This conductor takes neutral current from the supply terminal to the fixed contact of a 16 A, 6 kA breaker, and guides the arc into a stack of steel plates.

Datum: the terminal's screw axis, and the plane where the wire is clamped. Heights are below the axis.

- Terminal: the screw presses from the front. The clamp is 5 mm wide inside, with room for 1.5 mm of conductor.
- A contact tip, 3.5 x 3.5 x 1 mm, hangs from a face at 42.4 mm, centred on the plane. The moving arm meets it from below; its pivot is 19.5 mm forward.
- The arc plates start 0.7 mm behind the plane, from 19 to 31 mm.
- The front wall is 3.1 mm forward down to 32 mm, and 5.9 mm from 36 mm.
- Keep 4 mm from an arc runner that slants from 8.7 mm behind at 42 mm to 4 mm behind at 47 mm.
- A wire duct, from 11.4 to 16 mm, comes within 1.55 mm of the screw axis from one side.
- 500,000 a year.

The magnetic loop sets the shape. The strip comes down in front of the arc plates and reaches the tip from the front. Current then runs backward above the tip and forward again along the arm. The two opposed currents drive the arc rearward.

From the rear end the same strip turns up and forms a horn, which ends level with the top of the arc plates, so the arc can climb without jumping a joint. Making terminal, contact and horn in one piece also saves two welds.

I stamp and bend it from 1.2 mm copper, 4.6 mm wide, and silver-plate it. All bends are 1 mm inside. That leaves 5.4 mm of flat for the 3.5 mm tip, and the rounded rear corner stays 4.1 mm from the arc runner.

The wire duct needs a notch 0.8 mm deep in one edge. The section there is 3.8 x 1.2 = 4.6 mm2, and 16 A gives 3.5 A/mm2. Three shallow grooves in the terminal face grip the wire.

The model, in CadQuery:

```python
"""Neutral contact.

x runs forward from the back of the case, y up from its foot.
The wire is clamped at x = 33; the screw axis is at y = 79, z = 0.
"""

import cadquery as cq

FIT = 0.1
HEIGHT = 86
FRONT = 69.3
SCREW_Y = 7
POLE = 4.15
SERRATION = (0.15, 0.6, 2.4)
SERRATIONS = (-2.5, 0, 2.5)
BAR_T, BAR_W, BAR_R, PLATE_X, FEED_X, TAIL_X = 1.2, 4.6, 1, 33.6, 35.4, 38.2
HORN = [(PLATE_X, 60), (PLATE_X, 47), (29.6, 41.5)]
NEUTRAL_CONTACT = [(PLATE_X, HEIGHT - 1.5), (PLATE_X, 71.5), (FEED_X, 69.3), (FEED_X, 46), (TAIL_X, 42.6), (TAIL_X, 37.2), (HORN[-1][0], 37.2), *HORN[::-1]]
DUCT = (22.25, 63, 37.1, 67.6)
DUCT_Z = -5.7
DUCT_NOTCH = (DUCT[1] - FIT, DUCT[3] + FIT, -BAR_W / 2, POLE + DUCT_Z + FIT / 2)  # in the neutral contact


def strip(path, thickness, width, radius):
    """A strip seen on edge, with this radius inside its bends."""
    points = [cq.Vector(*p) for p in path]
    ways = [(b - a).normalized() for a, b in zip(points, points[1:])]
    left, right = [], []
    bends = []
    for point, before, after in zip(points, ways[:1] + ways, ways + ways[-1:]):
        along = before + after
        mitre = cq.Vector(-along.y, along.x) * (thickness / 2 / (1 + before.dot(after)))
        turn = before.cross(after).z
        for edge, side in ((left, 1), (right, -1)):
            corner = point + mitre * side
            edge.append((corner.x, corner.y))
            if turn:
                bends.append((corner, radius + thickness * (turn * side < 0)))

    body = cq.Workplane("XY").polyline(right + left[::-1]).close().extrude(width / 2, both=True)
    for corner, r in bends:
        body = body.edges(cq.selectors.NearestToPointSelector(corner.toTuple())).fillet(r)
    return body


def notch(y0, y1, z0, z1):
    return cq.Workplane("XY", origin=(0, y0, z0)).box(FRONT, y1 - y0, z1 - z0, centered=False)


def serrations(places):
    depth, width, length = SERRATION
    return cq.Workplane("XY").pushPoints([(0, y) for y in places]).box(2 * depth, width, length)


def terminal_strip(path, y):
    return strip(path, BAR_T, BAR_W, BAR_R).cut(
        serrations(SERRATIONS).translate((PLATE_X - BAR_T / 2, y, 0))
    )


result = terminal_strip(NEUTRAL_CONTACT, HEIGHT - SCREW_Y).cut(notch(*DUCT_NOTCH))
```
